This is the right wall of a 30 kg guard round a welding gun, 25 a year, and positions are (rearward, up) in mm from the electrode axis and the guard's base. Door and front meet it along (−360, 781), (−360, 595), (−225, 467), (−225, 0); a removable rear panel lies on (372, 0), (565, 225), (565, 745) with M5 screws 17 mm inside the wall's outer face; a floor sheet is welded on at height 3.5; and the guard hangs on a rail 20 wide and 30 tall, its top at 779.5, centred 13.5 mm inside that face, with M5 threads at −250, 200 and 700 and two locking screws through the wall at (413, 709) and (413, 729). A 402 × 356 mm pane centred at (29, 190) lies inside on 14 M4 screws, warm air must leave at the top, and fingers must stay out.

Rail, floor and rear panel all need a seat at right angles to the wall, so the wall's own edges are folded inwards to make them. That gives four flanges from one blank of 1.5 mm DC01, a soft steel that bends and coats well. The flanges also stiffen a sheet more than a metre long.

The top flange is 32 mm wide. It covers the 20 mm rail and carries the guard's weight on it. The other three are 30 mm wide and stop a few millimetres short of each other at the corners, so they fold without colliding. The two rear ones have 6.4 mm holes for press-in M5 nuts, because the panel is screwed on from outside.

The 358 × 312 mm window leaves the pane 22 mm of overlap. Twelve 4 mm high slots let the warm air out and keep fingers out. They lie at height 740, clear of the rail's underside at 749.5. At 761 the rail would stand 2 mm behind them and throttle the air: its gap passes 2 × 34 = 68 mm² straight up to each slot, about half the slot's area. The row, one slot every 66 mm, skips 436, where the locking screws' bracket would partly cover a slot. It ends at 502, because at this height the wall stops at 560, just ahead of the rear panel: a slot at 568 would cut through its edge, and those at 634 and 700 would miss it. The blank's edges are dressed by hand before bending.

The part in CadQuery (millimetres):

```python
"""Right guard side."""

import cadquery as cq

CARRIER_HALF = 236.5
GUARD_HALF = 260
GUARD_H = 781
SHEET = 1.5
SHEET_R = 2
GUARD_NOSE, DOOR_Y, GUARD_BACK, GUARD_TAIL = -360, -225, 565, 752
UPPER_CREASE, LOWER_CREASE, KNEE_Z, KNEE_Y = 595, 467, 225, 372
SHELL_Z, TOP_FLANGE, SIDE_FLANGE = 2, 32, 30
SIDE_WINDOW = ((-150, 208), (34, 346))
WINDOW_R = 18
SIDE_PANE_SCREWS = [(29 + 96 * (k - 1.5), z) for k in range(4) for z in (22, 358)] + [(y, z) for y in (-162, 220) for z in (65, 190, 315)]
VENTS, VENT_Z, VENT_SIZE = [-290 + 66 * k for k in range(13) if k != 11], 740, (34, 4)  # below the rail; the locking screws' bracket takes the place of one
HANGING_RAIL = (20, 30)
HANGING_RAIL_X = CARRIER_HALF + HANGING_RAIL[0] / 2
SHELL_SCREW_YS = (-250, 200, 700)
BRACKET_Y = 413
BRACKET_SCREW_ZS = (709, 729)
REAR_SCREW_X, REAR_SCREW_ZS, SLOPE_SCREWS = 243, (290, 640), (50, 240)
CLEARANCE = {3: 3.4, 4: 4.5, 5: 5.5, 6: 6.6, 8: 9, 10: 11, 12: 13.5}
CLINCH = {4: (5.4, 7.9), 5: (6.4, 8.7)}
RIGHT = cq.Vector(1, 0, 0)


def beside(line, gap):
    """The line of points that runs so far to the left of this one."""
    points = [cq.Vector(*p) for p in line]
    normals = [cq.Vector(0, 0, 1).cross((b - a).normalized()) for a, b in zip(points, points[1:])]
    moved = [p + (m + n) * (gap / (1 + m.dot(n))) for p, m, n in zip(points, normals[:1] + normals, normals + normals[-1:])]
    return [(p.x, p.y) for p in moved]


BEND = SHEET + SHEET_R
DOOR_LINE = [(GUARD_NOSE, UPPER_CREASE), (DOOR_Y, LOWER_CREASE)]
BACK_LINE = [(KNEE_Y, 0), (GUARD_BACK, KNEE_Z), (GUARD_BACK, 745)]
BACK_SLOPE = (cq.Vector(0, *BACK_LINE[1]) - cq.Vector(0, *BACK_LINE[0])).normalized()
BACK_OUTWARD = BACK_SLOPE.cross(RIGHT)


def side_flange(start, end, width):
    """A flange that folds toward -x from the edge start to end of a wall whose outside is x = 0."""
    a, b = cq.Vector(0, *start), cq.Vector(0, *end)
    run = (b - a).normalized()
    return (
        cq.Workplane(cq.Plane(origin=a, xDir=run.cross(RIGHT), normal=run))
        .moveTo(-1, 0)
        .lineTo(0, 0)
        .tangentArcPoint((BEND, BEND), relative=False)
        .lineTo(BEND, width)
        .lineTo(SHEET_R, width)
        .lineTo(SHEET_R, BEND)
        .tangentArcPoint((0, SHEET), relative=False)
        .lineTo(-1, SHEET)
        .close()
        .extrude((b - a).Length)
    )


front = beside([(GUARD_NOSE, GUARD_H - BEND), *DOOR_LINE, (DOOR_Y, SHELL_Z + BEND)], SHEET)
low, knee, high = beside(BACK_LINE, SHEET + BEND)
heel = (low[0] + (SHELL_Z + BEND - low[1]) * BACK_SLOPE.y / BACK_SLOPE.z, SHELL_Z + BEND)
inset = (BACK_SLOPE.y * 4, BACK_SLOPE.z * 4)

part = (
    cq.Workplane("YZ")
    .polyline([*front, heel, knee, high, (GUARD_TAIL, high[1]), (GUARD_TAIL, GUARD_H - BEND)])
    .close()
    .extrude(-SHEET)
    .edges(cq.selectors.NearestToPointSelector((-SHEET / 2, *high)))
    .fillet(3)
    .edges(cq.selectors.NearestToPointSelector((-SHEET / 2, GUARD_TAIL, high[1])))
    .fillet(5)
    .union(side_flange((GUARD_TAIL, GUARD_H - BEND), front[0], TOP_FLANGE))
    .union(side_flange((DOOR_Y + 5, heel[1]), (heel[0] - 4, heel[1]), SIDE_FLANGE))
    .union(side_flange((heel[0] + inset[0], heel[1] + inset[1]), (knee[0] - inset[0], knee[1] - inset[1]), SIDE_FLANGE))
    .union(side_flange((knee[0], knee[1] + 4), (knee[0], 685), SIDE_FLANGE))
)

vents = cq.Workplane("YZ").pushPoints([(y, VENT_Z) for y in VENTS]).slot2D(*VENT_SIZE).extrude(-SHEET)
bracket_holes = (
    cq.Workplane("YZ")
    .pushPoints([(BRACKET_Y, z) for z in BRACKET_SCREW_ZS])
    .circle(CLEARANCE[5] / 2)
    .extrude(-SHEET)
)
shell_holes = (
    cq.Workplane("XY", origin=(0, 0, GUARD_H))
    .pushPoints([(HANGING_RAIL_X - GUARD_HALF, y) for y in SHELL_SCREW_YS])
    .circle(CLEARANCE[5] / 2)
    .extrude(-SHEET)
)
part = part.cut(vents).cut(bracket_holes).cut(shell_holes)

# The rear panel's screws, in the upright flange and in the sloping one
rear_x = REAR_SCREW_X - GUARD_HALF
rear_holes = (
    cq.Workplane("XZ", origin=(0, GUARD_BACK - SHEET, 0))
    .pushPoints([(rear_x, z) for z in REAR_SCREW_ZS])
    .circle(CLINCH[5][0] / 2)
    .extrude(SHEET)
)
slope_start = cq.Vector(rear_x, *BACK_LINE[0]) - BACK_OUTWARD * SHEET
slope_holes = (
    cq.Workplane(cq.Plane(origin=slope_start, xDir=BACK_SLOPE, normal=BACK_OUTWARD))
    .pushPoints([(run, 0) for run in SLOPE_SCREWS])
    .circle(CLINCH[5][0] / 2)
    .extrude(-SHEET)
)
part = part.cut(rear_holes).cut(slope_holes)

(y0, y1), (z0, z1) = SIDE_WINDOW
window = (
    cq.Workplane("YZ")
    .center((y0 + y1) / 2, (z0 + z1) / 2)
    .rect(y1 - y0, z1 - z0)
    .extrude(-SHEET)
    .edges("|X")
    .fillet(WINDOW_R)
)
pane_holes = cq.Workplane("YZ").pushPoints(SIDE_PANE_SCREWS).circle(CLEARANCE[4] / 2).extrude(-SHEET)

result = part.cut(window).cut(pane_holes)
```
